A hobby servo turns a robot's head through this gear, quietly and without grease, close to visitors' ears. The servo's aluminium horn is a 24 mm disc with a 7.9 mm centring spigot 3 mm high, and four M3 threads, 4 mm deep, on a 17 mm circle. The driven gear is aluminium, module 1, 50 teeth, 8 mm wide, its axis 50 mm away and its teeth starting level with the disc's face. Peak torque is 2 N m. One robot needs one, so 30 a year.

Quiet running without grease against an aluminium gear points to acetal. The partner and the 50 mm between centres fix module 1 and 50 teeth.

The peak force on a tooth is 2 / 0.025 = 80 N. Over a face 8 mm wide that is 80 / (8 × 1 × 0.41) = 24 MPa at the root, which acetal bears.

The gear is a plain disc, 8 mm thick, turned and then hobbed. A servo's fine spline cut in plastic would wear, so the torque comes through the metal horn. An 8 mm bore centres on the spigot, and four 3.4 mm holes pass M3 x 12 screws, which use all 4 mm of the horn's thread. Teeth 0.1 mm thin give backlash, so the mesh does not bind as the plastic warms.

The part in build123d (millimetres):

```python
"""Servo gear."""

import math
from build123d import *

def circle(d, angles):
    return [(d / 2 * math.cos(math.radians(a)), d / 2 * math.sin(math.radians(a))) for a in angles]


DIAGONALS = (45, 135, 225, 315)
CLEAR = {3: 3.4, 4: 4.5, 5: 5.5, 6: 6.6}
LEAD_IN = 0.5
MODULE = 1
TEETH = 50
BACKLASH = 0.1
GEAR_W = 8
GEAR_D = MODULE * (TEETH + 2)
SERVO_GEAR_OUT, SERVO_GEAR_IN = [(GEAR_D, 0, GEAR_W)], [(8, 0, GEAR_W)]
HORN_HOLES = circle(17, DIAGONALS)
BELOW = (Align.CENTER, Align.CENTER, Align.MAX)
CUT, KEEP = Mode.SUBTRACT, Mode.INTERSECT


def level(z):
    return Plane.XY.offset(z)


def holes(plane, spots, d, depth):
    with Locations(*[plane.location * Pos(*spot) for spot in spots]):
        Cylinder(d / 2, depth, align=BELOW, mode=CUT)


def stepped(steps, way):
    """The (radius, z) outline of turned steps, outside (way 1) or inside (-1), with a lead-in on each edge."""
    points = []
    for k, (d, z0, z1) in enumerate(steps):
        before, after = (way * (d - steps[j][0]) if 0 <= j < len(steps) else math.inf for j in (k - 1, k + 1))
        points += [(d / 2 - way * LEAD_IN, z0), (d / 2, z0 + LEAD_IN)] if before > 2 * LEAD_IN else [(d / 2, z0)]
        points += [(d / 2, z1 - LEAD_IN), (d / 2 - way * LEAD_IN, z1)] if after > 2 * LEAD_IN else [(d / 2, z1)]
    return points


def turned_section(outside, inside=None):
    with BuildSketch(Plane.XZ) as section:
        Polygon(*stepped(outside, 1), *(stepped(inside, -1) if inside else [(0, outside[0][1]), (0, outside[-1][2])])[::-1], align=None)
    return section.sketch


def gear_outline():
    """Involute teeth of 20 degrees, one of them on +X."""
    pitch_r, pressure = MODULE * TEETH / 2, math.radians(20)
    radii = (pitch_r - 1.25 * MODULE, pitch_r, pitch_r + MODULE + 0.05)
    rolls = [math.acos(pitch_r * math.cos(pressure) / r) for r in radii]
    halves = [(math.pi * MODULE / 2 - BACKLASH) / (2 * pitch_r) + math.tan(pressure) - pressure - math.tan(a) + a for a in rolls]
    flanks = [[circle(2 * r, [360 * k / TEETH + way * math.degrees(a)])[0] for r, a in zip(radii, halves)][::-way] for k in range(TEETH) for way in (-1, 1)]
    with BuildSketch() as outline:
        with BuildLine():
            for flank, following in zip(flanks, flanks[1:] + flanks[:1]):
                ThreePointArc(*flank)
                Line(flank[-1], following[0])
        make_face()
    return outline.sketch


with BuildPart() as gear:
    revolve(turned_section(SERVO_GEAR_OUT, SERVO_GEAR_IN), Axis.Z)
    extrude(gear_outline(), 40, both=True, mode=KEEP)
    holes(level(GEAR_W), HORN_HOLES, CLEAR[3], GEAR_W)

result = gear.part
```
